In a robot's drip tray, wetted by process chemicals and rinse water, an open gap is left between the central hub and the tray's floor, and this piece closes it. The hub has a 204 mm spigot under a 211 mm flange, which clamps the piece against a turntable 6 mm below, over a rubber seal that is 1 mm thick when squeezed and ends just short of the spigot; a second seal lies under the spigot's foot, in a recess of the turntable. Round the piece lies the tray floor, its opening 269 mm across and its top level with the flange's underside. A transport bracket is screwed down through it into the turntable with two M4 screws, 123 mm in front of the axis and 16 to each side; it comes off before the first run, and the screws then go back into their blind threads. Yearly need is 120.

The clamped space is 6 mm and the squeezed seal takes 1 mm, so the piece must be 5 mm thick. That thickness matters most: too thin and the seal leaks, too thick and the hub does not seat. I mill it from PVC sheet, which stands up to the wet chemistry, and face it to size, since sheet as supplied varies too much.

Its bore is 204.6 mm, 0.3 mm clear of the spigot all round. The hub's flange still covers 3.2 mm of its edge. Outside it measures 268 mm, which leaves 0.5 mm to the tray floor, so the tray can be lifted off without moving it. Water that enters the outer gap stops at the seal below; in the inner one it runs down past that seal's edge and stops at the second seal, under the spigot.

Two 4.5 mm holes pass the bracket's screws, which plug them once the bracket is gone.

CAD program (CadQuery, mm):

```python
"""White ring."""

import cadquery as cq

CLEARANCE = {1.6: 1.8, 2: 2.4, 2.5: 2.9, 3: 3.4, 4: 4.5, 5: 5.5, 6: 6.6, 8: 9}
FLOOR_T = 5
HUB_BOSS = 204
RING_D = 268
LOCK_SCREWS = [(-123, 16), (-123, -16)]

ring = (
    cq.Workplane("XY")
    .circle(RING_D / 2)
    .circle((HUB_BOSS + 0.6) / 2)
    .extrude(FLOOR_T)
    .cut(
        cq.Workplane("XY")
        .pushPoints(LOCK_SCREWS)
        .circle(CLEARANCE[4] / 2)
        .extrude(FLOOR_T)
    )
)

result = ring
```
